- Shows that a fuse has blown: held flush by a thin wire, it jumps out when the wire melts.
- Datum: outer face of the fuse's end cap; depths run inwards.
- Cap: 10 mm hole through 2 mm of copper. Behind it is a 13 mm bore.
- Travel: 5.1 mm outwards, then stopped by the back of the cap. The button must not fall out.
- Spring: 10 mm outside, 8.4 mm inside, pressing outwards with 9 N from a depth of 9.1 mm.
- Wire: 0.2 mm, in a loop whose legs run inwards 5 mm apart inside the spring. The loop crosses the axis at about 11.9 mm.
- Outdoors, facing down, seen from below.
- 1,000 a year, two to a fuse.

The button needs a nose to see, a stop, a spring seat and something for the wire to hold. All four fit on one turned pin of brass C360.

The nose is 9.6 mm across, with 0.2 mm of play all round in the cap's hole, which leaves room for the paint. A 12.5 mm collar starts at 7.1 mm. It meets the back of the cap after exactly 5.1 mm and can't pass the 10 mm hole. Its inner face, at 9.1 mm, seats the spring.

Behind it, a 4 mm stem reaches to 14 mm. The wire's legs pass it with 0.4 mm on each side, inside the spring. A 1 mm eye is cross-drilled at 11.5 mm, with 2 mm of stem beyond it. The pull of 9 N is small for that.

It is turned stem first, parted off, drilled and stove-enamelled red. The enamel is wiped off the face before stoving, and only the side of the nose stays red. A red face would show before and after, and from below the travel runs along the line of sight, so a blown fuse would look much like a sound one. With the face bare, red shows only on the 5.1 mm that has jumped out, and is looked for from well to one side: at 45° to the line of travel 3.6 mm of it shows, at 10° only 0.9 mm, and from straight below none.

The part in CadQuery (millimetres):

```python
"""Indicator button."""

import cadquery as cq

STROKE, BUTTON_D, COLLAR_D, COLLAR_T, STEM_D, BUTTON_L, EYE_D, EYE_Z = 5.1, 9.6, 12.5, 2, 4, 14, 1, 11.5
CUP_Z = 2
SPRING_Z = CUP_Z + STROKE + COLLAR_T

stem = cq.Workplane("XY").circle(STEM_D / 2).extrude(BUTTON_L).faces(">Z").edges().chamfer(0.5)
body = cq.Workplane("XY").circle(BUTTON_D / 2).extrude(SPRING_Z)  # red on its side only; the face stays bare
collar = cq.Workplane("XY", origin=(0, 0, SPRING_Z)).circle(COLLAR_D / 2).extrude(-COLLAR_T)
eye = cq.Workplane("YZ", origin=(0, 0, EYE_Z)).circle(EYE_D / 2).extrude(STEM_D, both=True)

result = stem.union(body).union(collar).cut(eye)
```
